We need the piece of the inner earth loop that runs along the front gable of a substation's 10 kV room, from the door frame to the corner. Measure from the door's centre line and the floor.

- The steel door jamb's outer side is at 380 mm; the strip joins it there.
- The side wall is at 2045 mm. Another earth strip, 5 mm thick, runs along it and ends against the face of yours.
- An M12 bolt to the outside earth terminal passes through the wall at 467 mm, 30 mm up.
- Behind the strip is a flat concrete kerb, 60 mm high.

It must carry an earth fault of 2 kA for 1 s in a damp, unheated corner. Joints must be permanent, apart from the bolt. Sixty a year.

Permanent joints to a steel jamb and a steel strip point to welding, so this is mild steel flat bar, sawn to length, and painted once the loop is welded and the terminal bolt is tight, so that no paint lies under its nut.

The section is 40 x 5. Centred 30 up, it covers the kerb from 10 to 50 and stays clear of the floor. The one hole, 13.5 for the M12 bolt, leaves 26.5 x 5 = 132 mm². A fault of 2 kA is then 15 A/mm² for 1 s, which steel bears easily, with metal in hand for rust.

The bar starts on the jamb at 380 and ends at 2042, so it is 1662 long. The 3 mm left at the side wall takes up the casting's tolerance. The other strip still laps its face by 2 mm, where the weld is made.

The model, in OpenSCAD:

```openscad
// MV gable earth strip.
// X runs from the door's centre line, Y from the kerb's face into the room;
// Z = 0 is the strip's middle, 30 above the floor.

$fn = 96;
eps = 0.01;

CLEAR_12 = 13.5;
WIDTH = 6000;
MODULE_GAP = 20;
MODULE_W = (WIDTH - MODULE_GAP) / 2;
MODULE_X = (WIDTH + MODULE_GAP) / 4;
WALL = 80;
ROOM_W = MODULE_W - 2 * WALL;
EARTH_W = 40;
EARTH_T = 5;
EARTH_END_PLAY = 3;
TERMINAL_X = 467;
FRAME_T = 5;
DOOR_X = -2135;
DOOR_CLEAR = 750;

// ends along its wall
door = DOOR_CLEAR / 2 + FRAME_T;
mv = -MODULE_X - DOOR_X + ROOM_W / 2 - EARTH_END_PLAY;

difference() {
    translate([door, 0, -EARTH_W / 2])
        cube([mv - door, EARTH_T, EARTH_W]);

    // terminal bolt
    translate([TERMINAL_X, -eps, 0])
        rotate([-90, 0, 0])
            cylinder(d = CLEAR_12, h = EARTH_T + 2 * eps);
}
```
